Body of a 345 g indoor four-wheeled robot; 20 a year. Datum: floor midway between wheels; x across, y rearward, z up, mm.
- Gearmotors: 12 × 10 × 24, axes y ±37.5, z 22, faces x ±36.5; Ø4 bushes, M1.6 holes 9 apart; 2.2 W each stalled. Clamp screws M2, x ±23.5, 10 either side of each axis.
- Wheels start at x ±40.5. Ground clearance 10.
- Cells: two Ø18.4 × 66.5 along x, y ±10, z 28.2, with 0.5 end contacts; strap screws (0, ±26.5), z 32; upright protection board 37 × 1 × 10, y −21.5.
- Circuit board: underside z 36, screws (±31.3, 26.2), (±22.5, 58.7); USB-C plug 12.35 × 6.5 from behind, x −15.5, z 39.2.
- Front display, seen from above: panel 31 × 17.6, board 32 × 28, screws 26.4 × 23; backing frame 36 × 30 × 6.6.
- Lid: 70.4 wide, y −54.7 to 68.7, seat z 48; Ø5 × 2 magnets (±31, −27), (±31, 60).
- Rear rocker switch: cut-out 13.5 × 8.5, rocker 3.7 proud, safe from bumps.

Twenty shells a year do not pay for a mould, so this is one filament print, belly down. PETG stands the motors' heat better than PLA.

- Walls are 2 mm, 3 mm at the rim. The belly is at z 12.
- Saddles rise to the motor axes and hold the lower half of each gearbox in a 12.3 mm channel. The channel opens by 0.5 mm round the hot can, and slots below let in air.
- The gearbox screws pass through the side wall, so wheel load goes straight into it.
- Cradles with 18.9 mm bores hold the cells; end blocks have slots for the contacts.
- The front leans back 35° to turn the display upward. Its window is 31.6 × 18.2 mm, and two grooved guides take the backing frame from above.
- Brackets under the rim carry the lid, with 0.3 mm of play a side.
- The switch sits in a 5 mm well, which leaves its 3.7 mm rocker 1.3 mm below the rear face.

CAD program (CadQuery, mm):

```python
"""Tub."""

import math
import cadquery as cq

def tan(degrees):
    return math.tan(math.radians(degrees))


class Plan:
    def __init__(self, half, front, corner, rear_corner, rear):
        self.half, self.front, self.corner, self.rear_corner, self.rear = half, front, corner, rear_corner, rear


SIDES = (-1, 1)
UP = (True, True, False)
LEAD_IN, PLAY = 0.4, 0.3  # chamfer at the mouths of seats and pockets; room across a printed pocket
WHEELBASE = 75
TYRE_D = 44
AXLE_Y, AXLE_Z = WHEELBASE / 2, TYRE_D / 2
WHEELS = {"front right": (-1, -1, 13), "front left": (1, -1, 20), "rear right": (-1, 1, 0), "rear left": (1, 1, 0)}  # side, end, angle at rest
RIM = Plan(38.5, -58, -37, 63, 72)
FACET = 33  # of the corner facets to the sides
RIM_Z, BAND_Z, NOSE_Z, CHIN_Z = 51, 47, 18, 16
NOSE_LEAN, CORNER_LEAN, CHIN_BACK = 35, 25, 1
BELLY_Z, BELLY_INSET = 12, 5.5
WALL, RIM_WALL = 2, 3
FLOOR_Z, INNER_X = BELLY_Z + WALL, RIM.half - WALL
DISPLAY_Z, LINTEL_Z = 35, 42
PANEL_W = 31
PANEL_H = 17.6
GLASS_PLAY = 0.3
WINDOW_W, WINDOW_H = PANEL_W + 2 * GLASS_PLAY, PANEL_H + 2 * GLASS_PLAY
DISPLAY_HOLES = (26.4, 23)
DISPLAY_SEAT, DISPLAY_PAD_D = 3, 4.4  # pads behind the wall keep the screws' load off the glass
DISPLAY_BOARD = (32, 28, 1.2)
CSK_HEAD_D = 3.8
FRAME = (36, 30, 6.6)
GUIDE_TOP, GUIDE_PLAY, GUIDE_LEDGE = 6, 0.2, 3  # its two guides, which end so far above the display's middle
DISPLAY_BACK = DISPLAY_SEAT + DISPLAY_BOARD[2]
SKIRT_Z = 48
MAGNET_D, MAGNET_H, MAGNET_BOSS_D, MAGNET_X, MAGNET_YS = 5, 2, 8, 31, (-27, 60)
M2_CLEAR = 2.4
INSERT_D = 3
INSERT_HOLE_L = 6
BOSS_D = 6.5
MOTOR_W = 12
MOTOR_H = 10
GEARBOX_L = 9
CAN_L = 15
BUSH_D = 4
MOTOR_L = GEARBOX_L + CAN_L
FACE_HOLES = 9
FACE_SCREW_CLEAR = 1.8
MOTOR_PLAY, CAN_GAP, CLAMP_SCREW_IN, CLAMP_SCREWS = 0.15, 0.5, 13, 20
CLAMP_L = CLAMP_SCREW_IN + 4.5
CLAMP_W = MOTOR_W + 2 * WALL
VENT_W, VENT_PITCH, FLOOR_VENT_L, FLOOR_VENT_X = 2, 4, 10, 14.5
REAR_VENTS, REAR_VENT_L, REAR_VENT_X, REAR_VENT_Z = 7, 7, 8, 41
CELL_D = 18.4
CELL_PITCH = 20
CELL_Z = 28.2
CELL_PLAY = 0.25
CONTACT_W, CONTACT_H, CONTACT_T, CONTACT_Z = 16, 18, 0.5, 17.6
TAB_L, TAB_W = 4.5, 3  # each solder tab leaves its plate sideways, through the end of its block, so that no joint lies in the bay
TAB_Z = CONTACT_Z + CONTACT_H - TAB_W / 2
CONTACT_X = RIM.half - RIM_WALL
CONTACT_LIP = 1.8  # stands 0.5 before the plus button, so that a cell put in backward makes no contact
CRADLE_X, CRADLE_T, CRADLE_GAP = 19, 3, 7
STRAP_W = 8
STRAP_SCREWS = 53
STRAP_Z = 32
GUARD, GUARD_Y = (37, 1, 10), -21  # the protection board, upright in front of the cells
GUARD_Z = STRAP_Z - GUARD[2] - 0.4  # so that the strap seats on its posts, not on this board
RIBBON_W = 6
RIBBON_X = 26
FIN_Y = CELL_PITCH + WALL / 2  # a ribbon that passes under both cells, to lift them out, is glued over a fin behind them
TIE_W = 2.5
TIE_T = 1
SADDLE_X, SADDLE_W, SADDLE_L, SADDLE_ROOF = 7.5, 7, 7, 1.2
TUNNEL_Z = FLOOR_Z + TIE_T + 1
BOARD_Z = 36
BOARD_T = 1.6
USB_X = -15.5
BOARD_SCREWS = [(side * x, y) for x, y in ((31.3, 26.2), (22.5, 58.7)) for side in SIDES]
BOARD_TOP = BOARD_Z + BOARD_T
SWITCH_Z, WELL, WELL_DEPTH = 25.5, (19, 13.5), 5  # the rocker lies in a well, 1.3 below the wall's face and above the tip of another rover's nose
SWITCH_CUT = (13.5, 8.5)
SWITCH_PANEL = 1.6  # the switch snaps into panels of 0.8 to 2
USB_OPENING, USB_AXIS_H = (13, 7), 1.6  # takes the 12.35 x 6.5 overmould of a USB-C plug


def inset(plan, by, front=None):
    """The outline moved inward, its front by more if that leans."""
    front = by if front is None else front
    return Plan(plan.half - by, plan.front + front, plan.corner + by * tan(FACET / 2), plan.rear_corner - by * tan(FACET / 2), plan.rear - by)


def nose_plan(z):
    return Plan(RIM.half, RIM.front - (BAND_Z - z) * tan(NOSE_LEAN), RIM.corner - (BAND_Z - z) * tan(CORNER_LEAN), RIM.rear_corner, RIM.rear)


def outline(z, plan):
    front_half = plan.half - (plan.corner - plan.front) * tan(FACET)
    rear_half = plan.half - (plan.rear - plan.rear_corner) * tan(FACET)
    right = [(front_half, plan.front), (plan.half, plan.corner), (plan.half, plan.rear_corner), (rear_half, plan.rear)]
    points = right + [(-x, y) for x, y in reversed(right)]
    return cq.Wire.makePolygon([cq.Vector(x, y, z) for x, y in points], close=True)


def level(z):
    return cq.Workplane("XY", origin=(0, 0, z))


def axle(side, end, x=INNER_X):
    """On a wheel's axis: z points outward, y up."""
    return cq.Plane((side * x, end * AXLE_Y, AXLE_Z), xDir=(0, side, 0), normal=(side, 0, 0))


def rear_wall(x, z):
    return cq.Plane((x, RIM.rear, z), xDir=(1, 0, 0), normal=(0, 1, 0))


def motor_room(plane):
    """The channel for a gearmotor whose face lies on the plane: close round the gearbox, clear of the can."""
    width = MOTOR_W + 2 * MOTOR_PLAY
    return (
        cq.Workplane(plane)
        .rect(width, MOTOR_H)
        .workplane(offset=-GEARBOX_L)
        .rect(width, MOTOR_H)
        .workplane(offset=-CAN_GAP)
        .rect(width + 2 * CAN_GAP, MOTOR_H + 2 * CAN_GAP)
        .workplane(offset=GEARBOX_L + CAN_GAP - MOTOR_L)
        .rect(width + 2 * CAN_GAP, MOTOR_H + 2 * CAN_GAP)
        .loft(ruled=True)
    )


CHIN = Plan(RIM.half, nose_plan(NOSE_Z).front + CHIN_BACK, nose_plan(CHIN_Z).corner, RIM.rear_corner, RIM.rear)
NOSE = cq.Plane((0, nose_plan(DISPLAY_Z).front, DISPLAY_Z), xDir=(1, 0, 0), normal=(0, -1, tan(NOSE_LEAN)))
FACE_SCREWS = [(k * FACE_HOLES / 2, 0) for k in SIDES]
DISPLAY_SCREWS = [(i * DISPLAY_HOLES[0] / 2, k * DISPLAY_HOLES[1] / 2) for k in SIDES for i in SIDES]
CLAMP_HOLES = [(side * (INNER_X - CLAMP_SCREW_IN), end * AXLE_Y + k * CLAMP_SCREWS / 2) for side, end, _ in WHEELS.values() for k in SIDES]
STRAP_HOLES = [(0, end * STRAP_SCREWS / 2) for end in SIDES]
MAGNETS = [(side * MAGNET_X, y) for y in MAGNET_YS for side in SIDES]

nose_wall = WALL / math.cos(math.radians(NOSE_LEAN))
skin = cq.Workplane(obj=cq.Solid.makeLoft(
    [outline(BELLY_Z, inset(CHIN, BELLY_INSET)), outline(CHIN_Z, CHIN), outline(NOSE_Z, nose_plan(NOSE_Z)), outline(BAND_Z, RIM), outline(RIM_Z, RIM)], True))
cavity = cq.Workplane(obj=cq.Solid.makeLoft(
    [outline(FLOOR_Z, inset(CHIN, BELLY_INSET + 0.5)), outline(CHIN_Z + 1, inset(CHIN, WALL)),
     *[outline(z, inset(nose_plan(z), WALL, nose_wall)) for z in (NOSE_Z + 1, BAND_Z - 1.5)],
     *[outline(z, inset(RIM, RIM_WALL)) for z in (BAND_Z, RIM_Z)]], True))
tub = skin.cut(cavity)

# motor saddles, with an ear for each clamp screw
saddles = [(side * (INNER_X - CLAMP_L / 2 + 0.5), end * AXLE_Y) for side, end, _ in WHEELS.values()]
tub = tub.union(level(BELLY_Z).pushPoints(saddles).rect(CLAMP_L + 1, CLAMP_W).extrude(AXLE_Z - BELLY_Z))
tub = tub.union(level(BELLY_Z).pushPoints(CLAMP_HOLES).circle(BOSS_D / 2 + 0.5).extrude(AXLE_Z - BELLY_Z))

# cell bay: two cradles, a block for the contacts on each wall, and posts for the protection board
cells = [(end * CELL_PITCH / 2, CELL_Z + CELL_PLAY) for end in SIDES]  # for cells up to 18.6
cradle = (
    level(BELLY_Z)
    .box(CRADLE_T, 2 * CELL_PITCH, CELL_Z - 3 - BELLY_Z, centered=UP)
    .union(level(BELLY_Z).center(0, GUARD_Y - GUARD[1] / 2).box(CRADLE_T, 2 * WALL, GUARD_Z + GUARD[2] - BELLY_Z, centered=UP))
    .cut(cq.Workplane("YZ").pushPoints(cells).circle(CELL_D / 2 + CELL_PLAY).extrude(CRADLE_T, both=True))
    .cut(cq.Workplane("YZ").pushPoints(cells).rect(CRADLE_GAP, 2 * (CELL_Z + CELL_PLAY - FLOOR_Z)).extrude(CRADLE_T, both=True))
)
for side in SIDES:
    tub = tub.union(cradle.translate((side * CRADLE_X, 0, 0)))
tub = tub.union(
    level(BELLY_Z)
    .pushPoints([(side * CONTACT_X, 0) for side in SIDES])
    .box(2 * CONTACT_LIP, 2 * CELL_PITCH, CONTACT_Z + CONTACT_H - BELLY_Z, centered=UP)
)
fin = (  # for the ribbon
    cq.Workplane("YZ", origin=(CRADLE_X - CRADLE_T / 2, 0, 0))
    .moveTo(FIN_Y - WALL / 2, BELLY_Z)
    .lineTo(FIN_Y + WALL / 2, BELLY_Z)
    .lineTo(FIN_Y + WALL / 2, CELL_Z)
    .threePointArc((FIN_Y, CELL_Z + WALL / 2), (FIN_Y - WALL / 2, CELL_Z))
    .close()
    .extrude(RIBBON_X + RIBBON_W / 2 + 1 - CRADLE_X + CRADLE_T / 2)
)
tub = tub.union(fin)

# posts for the board and the cell strap
tub = tub.union(level(BELLY_Z).pushPoints(BOARD_SCREWS).circle(BOSS_D / 2 - 0.25).extrude(BOARD_Z - BELLY_Z))
tub = tub.union(  # ribs tie the front pair to the walls
    level(BELLY_Z)
    .pushPoints([(math.copysign((INNER_X + abs(x)) / 2 + 0.5, x), y) for x, y in BOARD_SCREWS[:2]])
    .box(INNER_X - BOARD_SCREWS[1][0] + 1, 2 * WALL, BOARD_Z - WALL - BELLY_Z, centered=UP)
)
tub = tub.union(  # and the rear pair, which takes the USB plug's push
    level(BELLY_Z)
    .pushPoints([(x, (y + RIM.rear) / 2) for x, y in BOARD_SCREWS[2:]])
    .box(WALL, RIM.rear - BOARD_SCREWS[2][1], BOARD_Z - WALL - BELLY_Z, centered=UP)
)
tub = tub.union(level(BELLY_Z).pushPoints(STRAP_HOLES).circle(STRAP_W / 2).extrude(STRAP_Z - BELLY_Z))

# saddles for the cable ties
ties = [(side * SADDLE_X, 0) for side in SIDES]
tub = tub.union(level(FLOOR_Z).pushPoints(ties).box(SADDLE_W, SADDLE_L, TUNNEL_Z + SADDLE_ROOF - FLOOR_Z, centered=UP))
tub = tub.cut(level(FLOOR_Z).pushPoints(ties).box(SADDLE_W, TIE_W + 1, TUNNEL_Z - FLOOR_Z, centered=UP))

# brackets that carry the lid and its magnets
reach = INNER_X - MAGNET_X + MAGNET_BOSS_D / 2
for y in MAGNET_YS:
    for side in SIDES:
        tub = tub.union(
            cq.Workplane(cq.Plane((side * INNER_X, y, SKIRT_Z), xDir=(-side, 0, 0), normal=(0, side, 0)))
            .polyline([(-1, 0), (-1, -reach - 2), (0, -reach - 2), (reach, -2), (reach, 0)])
            .close()
            .extrude(MAGNET_BOSS_D / 2, both=True)
        )

# behind the nose: a level face that ends the window's lintel, and the display's pads
tub = tub.cut(
    cq.Workplane("XY", origin=(0, NOSE.origin.y, LINTEL_Z - WALL))
    .box(WINDOW_W, WINDOW_H, WALL, centered=(True, False, False))
)
tub = tub.union(cq.Workplane(NOSE).workplane(offset=-1).pushPoints(DISPLAY_SCREWS).circle(DISPLAY_PAD_D / 2).extrude(1 - DISPLAY_SEAT))

# two guides, whose cheeks and ledges locate the display's board, and whose grooves hold the frame behind it
cheek, ledge = [size / 2 + GUIDE_PLAY for size in DISPLAY_BOARD[:2]]
outer, foot = FRAME[0] / 2 + GUIDE_PLAY + WALL, -FRAME[1]
corners = [(outer, GUIDE_TOP), (cheek + LEAD_IN, GUIDE_TOP), (cheek, GUIDE_TOP - LEAD_IN), (cheek, -ledge), (cheek - GUIDE_LEDGE, -ledge), (cheek - GUIDE_LEDGE, foot), (outer, foot)]
for side in SIDES:
    tub = tub.union(
        cq.Workplane(NOSE)
        .workplane(offset=-1)
        .polyline([(side * x, y) for x, y in corners])
        .close()
        .extrude(1 - DISPLAY_BACK - FRAME[2] - GUIDE_PLAY - WALL)
    )
tub = tub.cut(
    cq.Workplane(NOSE)
    .workplane(offset=-DISPLAY_BACK - FRAME[2] / 2)
    .box(FRAME[0] + 2 * GUIDE_PLAY, FRAME[1], FRAME[2] + 2 * GUIDE_PLAY)
)

# block for the main switch's well
tub = tub.union(
    cq.Workplane("XY", origin=(0, RIM.rear - WELL_DEPTH - SWITCH_PANEL, BELLY_Z))
    .box(WELL[0] + 2 * WALL, WELL_DEPTH + SWITCH_PANEL, SWITCH_Z + WELL[1] / 2 + SWITCH_PANEL - BELLY_Z, centered=(True, False, False))
)
tub = tub.intersect(skin)

# display window and its four screws
tub = tub.cut(cq.Workplane(NOSE).box(WINDOW_W, WINDOW_H, 2 * DISPLAY_SEAT + 1))
tub = tub.copyWorkplane(cq.Workplane(NOSE)).pushPoints(DISPLAY_SCREWS).cskHole(M2_CLEAR, CSK_HEAD_D, 90, DISPLAY_SEAT + 1)

# motor channels, holes for the gearboxes' bushes and screws, and vents under the cans
half = MOTOR_W / 2 + MOTOR_PLAY
for side, end, _ in WHEELS.values():
    tub = tub.cut(motor_room(axle(side, end)))
    tub = tub.cut(
        cq.Workplane(axle(side, end))
        .polyline([(-half, -LEAD_IN), (half, -LEAD_IN), (half + LEAD_IN, 0), (-half - LEAD_IN, 0)])
        .close()
        .extrude(-CLAMP_L)
    )
    tub = (
        tub.copyWorkplane(cq.Workplane(axle(side, end)).transformed(rotate=(180, 0, 0)))
        .cskHole(BUSH_D + 0.2, BUSH_D + 0.2 + 2 * LEAD_IN, 90, WALL + 1)
        .pushPoints(FACE_SCREWS)
        .hole(FACE_SCREW_CLEAR, WALL + 1)
    )
    tub = tub.cut(
        cq.Workplane("XY", origin=(side * FLOOR_VENT_X, end * AXLE_Y, BELLY_Z))
        .rarray(VENT_PITCH, 1, 2, 1)
        .slot2D(FLOOR_VENT_L, VENT_W, 90)
        .extrude(WALL)
    )

# slots for the contacts and the protection board
slot = CONTACT_T + PLAY
tub = tub.cut(
    level(CONTACT_Z)
    .pushPoints([(side * (CONTACT_X - slot / 2), end * CELL_PITCH / 2) for side in SIDES for end in SIDES])
    .box(slot, CONTACT_W + PLAY, CONTACT_H, centered=UP)
)
tub = tub.cut(level(CONTACT_Z).center(slot / 2 - CONTACT_X, 0).box(slot, CONTACT_W + PLAY, CONTACT_H, centered=UP))
tub = tub.cut(
    level(CONTACT_Z)
    .pushPoints([(side * (CONTACT_X - 1.5), end * CELL_PITCH / 2) for side in SIDES for end in SIDES])
    .box(2.5, CONTACT_W - 3, CONTACT_H, centered=UP)
)
tub = tub.cut(
    level(TAB_Z)
    .pushPoints([(side * (CONTACT_X - slot / 2), end * CELL_PITCH) for side, end in ((1, -1), (1, 1), (-1, -1))])
    .box(slot, TAB_L, TAB_W + PLAY)
)
tub = tub.cut(level(GUARD_Z).center(0, GUARD_Y - GUARD[1] / 2).box(GUARD[0] + PLAY, GUARD[1] + PLAY, GUARD[2], centered=UP))

# pockets for inserts and magnets
for z, holes in ((BOARD_Z, BOARD_SCREWS), (STRAP_Z, STRAP_HOLES), (AXLE_Z, CLAMP_HOLES)):
    tub = tub.copyWorkplane(level(z)).pushPoints(holes).cskHole(INSERT_D, INSERT_D + 0.6, 90, INSERT_HOLE_L)
tub = tub.copyWorkplane(level(SKIRT_Z)).pushPoints(MAGNETS).cskHole(MAGNET_D + PLAY, MAGNET_D + PLAY + 0.6, 90, MAGNET_H)

# rear wall: the rocker switch in its well, the USB-C plug's opening, and vents
switch_seat = cq.Workplane(rear_wall(0, SWITCH_Z)).workplane(offset=-WELL_DEPTH).plane
tub = tub.cut(cq.Workplane(switch_seat).rect(*WELL).extrude(WELL_DEPTH))
tub = tub.cut(cq.Workplane(switch_seat).rect(SWITCH_CUT[0] + 0.2, SWITCH_CUT[1]).extrude(-SWITCH_PANEL))
tub = tub.cut(cq.Workplane(rear_wall(USB_X, BOARD_TOP + USB_AXIS_H)).rect(*USB_OPENING).extrude(-WALL).edges("|Y").fillet(2))
tub = tub.cut(
    cq.Workplane(rear_wall(REAR_VENT_X, REAR_VENT_Z))
    .rarray(VENT_PITCH, 1, REAR_VENTS, 1)
    .slot2D(REAR_VENT_L, VENT_W, 90)
    .extrude(-WALL)
)

result = tub
```
